Close the open top of a dinosaur's lower jaw with a piece that visitors read as the mouth's floor and tongue.

Distances are ahead of the jaw hinge. The jaw is a foam trough with a 30 mm wall; you sit on its rim, which is your height datum. The rim is level from side to side but curved from front to back: against the hinge it is 69 mm higher at 295, 63 at 495 and 11 at 635, then 33 mm lower at 785, 47 at 935 and 83 at the chin. Its outer half width is 158 mm at 295, 132 at 495, 92 at 785, 80 at 935, and it ends in a round chin at 1,240. Teeth up to 18 mm thick stand on the rim, centred 12 mm in from its outer edge.

With the mouth shut, the roof lining is 9 mm above the rim at 295, 15 mm at 495, 34 mm at 785 and 51 mm at 935. Nothing behind 280 can be seen. The piece moves with the jaw and gets wet. One per figure, 20 a year.

The rim decides the width. A tooth's crown reaches 12 + 9 = 21 mm in from the outer edge, so I set the tongue in by 21 mm. That brings it right up to the largest teeth and still leaves 9 mm of rim to glue it on.

It is one piece of moulded foam, from 255 to 1,217 mm ahead of the hinge. Floor and tongue together need one mould and leave no seam in view. The underside follows the rim's curve from front to back and is straight across, so it beds without trimming.

At the edges it is 5 mm thick. At the back the whole floor stays at 5 mm, because only 9 mm are free there. From about 485 mm on the middle swells, and at 765 mm it reaches its full 25 mm. At 785 mm that leaves 9 mm under the roof. Toward the chin the swell fades again, which gives the tongue its tip.

The part in CadQuery (millimetres):

```python
"""Tongue. x runs toward the chin and z up, with the jaw hinge at x = 235, z = 1585. The underside lies on the jaw's rim, here called the lip."""

import math
import cadquery as cq

JAW = [(240, 1586, 1436, 164), (380, 1628, 1440, 168), (530, 1654, 1434, 158), (730, 1648, 1426, 132), (870, 1596, 1426, 110), (1020, 1552, 1428, 92), (1170, 1538, 1416, 80), (1290, 1532, 1398, 80), (1370, 1518, 1392, 82), (1475, 1502, 1392, 80)]
CHIN = 95  # length of the rounded end
LIP_SCALE = 38
MOUTH_FROM, LINING, LINING_IN = 490, 5, 21  # tongue: first station, thickness at the edge, set in from the lip


def sin(degrees):
    return math.sin(math.radians(degrees))


def cos(degrees):
    return math.cos(math.radians(degrees))


def steps(first, last, pitch):
    """Even steps from first to last, about one pitch apart."""
    count = max(round(abs(last - first) / pitch), 1)
    return [first + (last - first) * k / count for k in range(count + 1)]


def ramp(value, start, end):
    """A smooth rise from 0 at start to 1 at end."""
    t = min(max((value - start) / (end - start), 0), 1)
    return t * t * (3 - 2 * t)


def along(rows, s):
    """The values at station s, on smooth curves through rows that begin with their station."""
    k = min(max(sum(row[0] <= s for row in rows) - 1, 0), len(rows) - 2)
    p, a, b, q = rows[max(k - 1, 0)], rows[k], rows[k + 1], rows[min(k + 2, len(rows) - 1)]
    h = b[0] - a[0]
    t = (s - a[0]) / h
    return [(1 + 2 * t) * (1 - t) ** 2 * a[i] + t * t * (3 - 2 * t) * b[i] + h * t * (1 - t) * ((1 - t) * (b[i] - p[i]) / (b[0] - p[0]) - t * (q[i] - a[i]) / (q[0] - a[0])) for i in range(1, len(a))]


def faceted(facets):
    """The solid inside flat facets, each a row of points; neighbours share their corners and edges."""
    faces = [cq.Face.makeFromWires(cq.Wire.makePolygon(points, close=True)) for points in facets]
    return cq.Solid.makeSolid(cq.Shell.makeShell(faces))


def lofted(sections):
    """The solid through a row of sections, each a ring of points, in flat facets."""
    facets = []
    for a, b in zip(sections, sections[1:]):
        for k in range(len(a)):
            facets += [(a[k - 1], a[k], b[k - 1]), (b[k - 1], a[k], b[k])]
    return faceted([sections[0][::-1], *facets, sections[-1]])


def rounding(s, end, length):
    """What is left of a section in a rounded end."""
    return math.sqrt(1 - 0.985 * (max(s - end + length, 0) / length) ** 2)


def head_stations(first, end, length, pitch):
    even = [k * pitch for k in range(round(first / pitch) + 1, round((end - length) / pitch))]
    return [first, *even, *(end - length + length * sin(a) for a in steps(0, 90, math.degrees(pitch / length)))]


end, length = JAW[-1][0] - LINING_IN - 2, CHIN - LINING_IN
sections = []
for s in head_stations(MOUTH_FROM, end, length, LIP_SCALE / 2):
    lip, _, half = along(JAW, s)
    half = (half - LINING_IN) * rounding(s, end, length)
    swell = 20 * ramp(s, 720, 1000) * ramp(s, end - 40, end - 160)
    top = [(s, (half - 0.5) * f, lip + LINING + swell * cos(90 * f) ** 2) for f in steps(-1, 1, 1 / 3)]
    sections.append([*top, (s, half, lip), (s, -half, lip)])

result = cq.Workplane(obj=lofted(sections))
```
